Body of a 75 W lamp hung over fresh water. Datum: middle of the underside; x along, y rearward, z up.

- LED board 340 x 74 x 1.6 mm, facing down, centred at y -17, on a 0.25 mm pad. M3 screws at x ±38, ±95, ±152; y -32 and 8. Heat 50 W.
- Control board 347.6 x 25.4 x 1.6 mm, kept dry, at y 42; slides in endways.
- Diffuser 344.2 x 116 x 2 mm underneath; slides in endways.
- Fan 50 x 50 x 10 mm on top at y -12, M3 on a 40 mm square. Its lead's grommet fits an 8 mm hole in a 1.5 mm panel at y 21. The fan's screws also clamp a 1.5 mm guard plate on top of it, which reaches out over the fins and must clear them by 0.5 mm.
- Hanger on top at y 42: M8 stud, M4 screws at x ±12.5.
- M8 cable gland: x 100, y 42.
- End plates, 3.8 mm with gasket: M3 at y ±59.5, z 8 and 25; y -32 and 8, z 21.
- Overall limit 400 x 160 x 40 mm.

Everything long slides in or lies along x, so one open extruded section in 6063-T6 does most of the work. It is sawn to 348.4 mm, milled, tapped and anodised black.

A 4 mm floor at z 10 takes the LED board's heat from below and keeps water above. Seven fins, 2 mm thick and 20 mm tall, stand on it. Those at y -32 and 8 have 6.5 mm ribs, because the screws of LED board and fan both land there. Their holes are blind, so none leaks.

The fan's pocket is milled down to z 24.5, which keeps its top at 34.5. Below it a 28 mm gutter, cut to the floor, lets air into the channels.

Behind the fins a bay with a 4 mm roof carries the hanger and gland, and has grooves for the control board. The diffuser's grooves are 117 x 2.4 mm, for easy sliding. At y 21 the floor is thinned to 1.5 mm for the grommet.

CAD program (FreeCAD, mm):

```python
"""Housing."""

import math

import FreeCAD as App
import Part
from FreeCAD import Vector

HEAD_L, HEAD_W, HEAD_H = 356, 140, 34
BEVEL, NOSE, EDGE_R = 10, 5.5, 1.5
CAP_T = 3
SEAM = 0.8
HOUSING_L = HEAD_L - 2 * (CAP_T + SEAM)
OPENING, LIP = 110, 1.5  # between the lips that carry the cover
COVER_W = 116
COVER_T = 2
GROOVE_W, GROOVE_H = COVER_W + 1, COVER_T + 0.4  # the cover slides freely, and the warm head breathes past it
WALL, ROOT_R = 2, 0.5
SEAT_Z, FLOOR_T, ROOF_T = 10, 4, 4  # seat of the LED board, the floor over it and the bay's roof
FLOOR_Z, ROOF_Z = SEAT_Z + FLOOR_T, HEAD_H - ROOF_T
FINS, FIN_PITCH = 7, 10
BAY_WALL_Y, BAY_Y = 28, 42  # front wall and middle of the dry bay for the control board
FIN_YS = [BAY_WALL_Y - FIN_PITCH * (k + 1) for k in range(FINS)]
RIB_YS, RIB_W, RIB_Z = (FIN_YS[5], FIN_YS[1]), 6.5, 25  # two fins stand on ribs, whose blind holes take the screws
BLIND_TAP, RUN_OUT = 7.5, 2  # a blind hole is drilled deeper than it is tapped
CARD_SPAN, CARD_SLOT, CARD_LIP_W, CARD_LIP_T = 26, 2, 2, 1.5  # grooves for the control board
PORT_Y, PORT_ZS, RIB_PORT_Z, PORT_TAP = 59.5, (8, 25), 21, 12  # blind holes for the caps' screws
CAP_HOLES = [(side * PORT_Y, z) for side in (-1, 1) for z in PORT_ZS] + [(y, RIB_PORT_Z) for y in RIB_YS]
CORE = {3: 2.5, 4: 3.3, 6: 5, 8: 6.8}  # tap drills
CLEAR = {3: 3.4, 4: 4.5, 8: 9}  # clearance holes
LED_Y = -17
COLUMN_PITCH = 19
LED_HOLES = [(side * COLUMN_PITCH * k, y - LED_Y) for side in (-1, 1) for k in (2, 5, 8) for y in RIB_YS]
FAN_T = 10
FAN_P = 40
POCKET_L, GUTTER_L = 56, 28  # the fan's seat on the ribs, and the air way under it
FAN_Y, FAN_Z = sum(RIB_YS) / 2, HEAD_H + 0.5 - FAN_T  # the guard is clamped on the fan, 0.5 clear of the fins
FAN_HOLES = [(x * FAN_P / 2, y * FAN_P / 2) for x in (-1, 1) for y in (-1, 1)]
GROMMET_Y, GROMMET_HOLE, GROMMET_PANEL, GROMMET_SPOT, GROMMET_RUN = 21, 8, 1.5, 13, 10  # the board's plug passes the hole
GLAND_X = 100
GLAND_D = 8
STUD_D = 8
MOUNT_SCREW_X = 12.5


def block(x0, x1, y0, y1, z0, z1):
    """A box between three pairs of faces."""
    return Part.makeBox(x1 - x0, y1 - y0, z1 - z0, Vector(x0, y0, z0))


def mirrored(half):
    return half + [(-x, y) for x, y in reversed(half)]


HEAD_CORNERS = mirrored([(HEAD_W / 2 - BEVEL, 0), (HEAD_W / 2, BEVEL), (HEAD_W / 2, BEVEL + NOSE), (HEAD_W / 2 - BEVEL, HEAD_H)])


def fin_corners(y):
    """The outline of a fin, from its foot on the bay's side to the other foot."""
    half = [(WALL / 2, HEAD_H)]
    if y in RIB_YS:
        half = [(RIB_W / 2, FLOOR_Z), (RIB_W / 2, RIB_Z), (WALL / 2, RIB_Z)] + half
    else:
        half = [(WALL / 2, FLOOR_Z)] + half
    return [(y + dy, z) for dy, z in mirrored(half)]


def section_corners():
    y = HEAD_W / 2
    groove_z = SEAT_Z + CARD_LIP_T
    slot_top = groove_z + CARD_SLOT
    card_top = slot_top + CARD_LIP_T
    card_0, card_1 = BAY_Y - CARD_SPAN / 2, BAY_Y + CARD_SPAN / 2
    rail_top = PORT_ZS[0] + RIB_W / 2
    boss_y, boss_z = PORT_Y - RIB_W / 2, PORT_ZS[1] - RIB_W / 2

    # inside of the leaning wall
    nose_z = BEVEL + NOSE
    lean = BEVEL / (HEAD_H - nose_z)
    lean_wall = WALL * math.hypot(1, lean)
    bend_z = nose_z - (lean_wall - WALL) / lean
    lean_y = y - lean_wall - lean * (boss_z - nose_z)

    # rail with the cover's groove
    rail = [
        (OPENING / 2, 0),
        (OPENING / 2, LIP),
        (GROOVE_W / 2, LIP),
        (GROOVE_W / 2, LIP + GROOVE_H),
        (OPENING / 2, LIP + GROOVE_H),
        (OPENING / 2, SEAT_Z),
    ]

    corners = HEAD_CORNERS[:4]
    corners += [(BAY_WALL_Y - WALL / 2, HEAD_H), (BAY_WALL_Y - WALL / 2, FLOOR_Z)]
    for fin in FIN_YS:  # open over the fins
        corners += fin_corners(fin)
    corners += [(-y + WALL, FLOOR_Z), (-y + WALL, bend_z)]
    corners += [(-lean_y, boss_z), (-boss_y, boss_z), (-boss_y, HEAD_H)]  # boss for the upper cap screw
    corners += HEAD_CORNERS[4:]
    corners += [(-rail_y, z) for rail_y, z in rail]
    corners += [
        (card_0 + CARD_LIP_W, SEAT_Z),
        (card_0 + CARD_LIP_W, groove_z),
        (card_0, groove_z),
        (card_0, slot_top),
        (card_0 + CARD_LIP_W, slot_top),
        (card_0 + CARD_LIP_W, card_top),
        (card_0, card_top),
    ]
    corners += [(BAY_WALL_Y + WALL / 2, ROOF_Z), (boss_y, ROOF_Z)]  # roof of the bay
    corners += [(boss_y, boss_z), (lean_y, boss_z)]
    corners += [(y - WALL, bend_z), (y - WALL, rail_top)]
    corners += [
        (card_1 + WALL, rail_top),
        (card_1 + WALL, card_top),
        (card_1 - CARD_LIP_W, card_top),
        (card_1 - CARD_LIP_W, slot_top),
        (card_1, slot_top),
        (card_1, groove_z),
        (card_1 - CARD_LIP_W, groove_z),
        (card_1 - CARD_LIP_W, SEAT_Z),
    ]
    return corners + rail[::-1]


def housing_profile():
    corners = section_corners()
    points = [Vector(-HOUSING_L / 2, y, z) for y, z in corners]
    arcs = []
    for i, point in enumerate(points):
        radius = EDGE_R if corners[i] in HEAD_CORNERS else ROOT_R
        back = (points[i - 1] - point).normalize()
        ahead = (points[(i + 1) % len(points)] - point).normalize()
        half_angle = back.getAngle(ahead) / 2
        reach = radius / math.tan(half_angle)
        middle = (back + ahead).normalize() * (radius / math.sin(half_angle) - radius)
        arcs.append((point + back * reach, point + middle, point + ahead * reach))
    edges = []
    for i, (start, middle, end) in enumerate(arcs):
        edges.append(Part.LineSegment(arcs[i - 1][2], start).toShape())
        edges.append(Part.Arc(start, middle, end).toShape())
    return Part.Face(Part.Wire(edges)).extrude(Vector(HOUSING_L, 0, 0))


def tap_blind(places, direction, size, depth):
    """Holes that run from their places along the direction."""
    holes = []
    for place in places:
        holes.append(Part.makeCylinder(CORE[size] / 2, depth + RUN_OUT, place, direction))
        holes.append(Part.makeCylinder(size / 2, depth, place, direction))
    return holes


housing = housing_profile()

# fins taken away for the fan
pocket = block(-POCKET_L / 2, POCKET_L / 2, RIB_YS[0] - FIN_PITCH / 2, RIB_YS[1] + FIN_PITCH / 2, FAN_Z, FAN_Z + HEAD_H)
# and for its air
gutter = block(-GUTTER_L / 2, GUTTER_L / 2, RIB_YS[0] - FIN_PITCH / 2, FIN_YS[0] + FIN_PITCH / 2, FLOOR_Z, FLOOR_Z + HEAD_H)
housing = housing.cut([pocket, gutter]).removeSplitter()

holes = tap_blind([Vector(x, LED_Y + y, SEAT_Z) for x, y in LED_HOLES], Vector(0, 0, 1), 3, BLIND_TAP)
holes += tap_blind([Vector(x, FAN_Y + y, FAN_Z) for x, y in FAN_HOLES], Vector(0, 0, -1), 3, BLIND_TAP)
for end in (-1, 1):
    places = [Vector(end * HOUSING_L / 2, y, z) for y, z in CAP_HOLES]
    holes += tap_blind(places, Vector(-end, 0, 0), 3, PORT_TAP)

holes.append(Part.makeCylinder(GROMMET_HOLE / 2, FLOOR_T, Vector(0, GROMMET_Y, SEAT_Z)))
# thins the floor for the grommet, and leads its wires to the bay
spot_r = GROMMET_SPOT / 2
run_end = GROMMET_Y + GROMMET_RUN
a, b = Vector(spot_r, GROMMET_Y, SEAT_Z), Vector(spot_r, run_end, SEAT_Z)
c, d = Vector(-spot_r, run_end, SEAT_Z), Vector(-spot_r, GROMMET_Y, SEAT_Z)
slot = Part.Wire([
    Part.LineSegment(a, b).toShape(),
    Part.Arc(b, Vector(0, run_end + spot_r, SEAT_Z), c).toShape(),
    Part.LineSegment(c, d).toShape(),
    Part.Arc(d, Vector(0, GROMMET_Y - spot_r, SEAT_Z), a).toShape(),
])
holes.append(Part.Face(slot).extrude(Vector(0, 0, FLOOR_T - GROMMET_PANEL)))

roof_holes = [
    (0, CLEAR[STUD_D]),
    (-MOUNT_SCREW_X, CLEAR[4]),
    (MOUNT_SCREW_X, CLEAR[4]),
    (GLAND_X, GLAND_D),  # M8
]
for x, diameter in roof_holes:
    holes.append(Part.makeCylinder(diameter / 2, ROOF_T, Vector(x, BAY_Y, ROOF_Z)))

result = housing.cut(holes)
Part.show(result)
```
